- Job: a stub post that carries one clamp on a gripper frame.
- Datum: its lower end.
- Below, it is pressed onto a solid aluminium spigot, 29.06 across and 28 long, with a shoulder.
- A set collar, bored 40.3 and 8 high, rests at the bottom.
- The clamp's slit adapter, bored 40.2 and 32 long, grips it centred at 98. It must slide on from above and turn freely before it is tightened.
- The top is closed by a ribbed plug for a 28 bore, 14 deep.
- Load in a stop: 315 N in any direction, 215 above the datum and up to 65 off the axis.
- Length at most 130; 300 a year.

Collar, adapter and plug all suit 40 x 6 tube, so I saw the post from that stock in 6061-T6 and machine only its ends. The adapter reaches up to 98 + 16 = 114. A length of 118 leaves 4 above it.

The lower end is bored to 29, 30 deep, so the spigot seats on its shoulder and not on the bottom of the bore. The 0.06 of interference presses with about 34 MPa and puts some 109 MPa of hoop stress in the wall, well under yield. By friction the joint resists 0.15 × 34 × π × 29² × 28 / 2, or about 190 N m. The load twists it with 315 × 0.065 = 20 N m, so no pin is needed.

The weakest section lies just above the spigot, 40 outside and 29 inside. There the load bends it with about 62 N m, or 14 MPa. Both outer edges are chamfered 0.5 so that collar and adapter slide on. Anodising finishes it.

CAD program (FreeCAD, mm):

```python
"""Short post."""

import FreeCAD as App
import Part
from FreeCAD import Vector

LEAD = 0.5  # lead-in chamfer
TUBE_D = 40
TUBE_BORE = 28
SPIGOT_D = 29
SPIGOT_L = 28
SHORT_POST_L = 118

length = SHORT_POST_L

part = Part.makeCylinder(TUBE_D / 2, length)
part = part.makeChamfer(LEAD, [e for e in part.Edges if isinstance(e.Curve, Part.Circle)])
part = part.cut(Part.makeCylinder(TUBE_BORE / 2, length))
part = part.cut(Part.makeCylinder(SPIGOT_D / 2, SPIGOT_L + 2))
part = part.cut(Part.makeCone(SPIGOT_D / 2 + LEAD, SPIGOT_D / 2, LEAD))

result = part
Part.show(result)
```
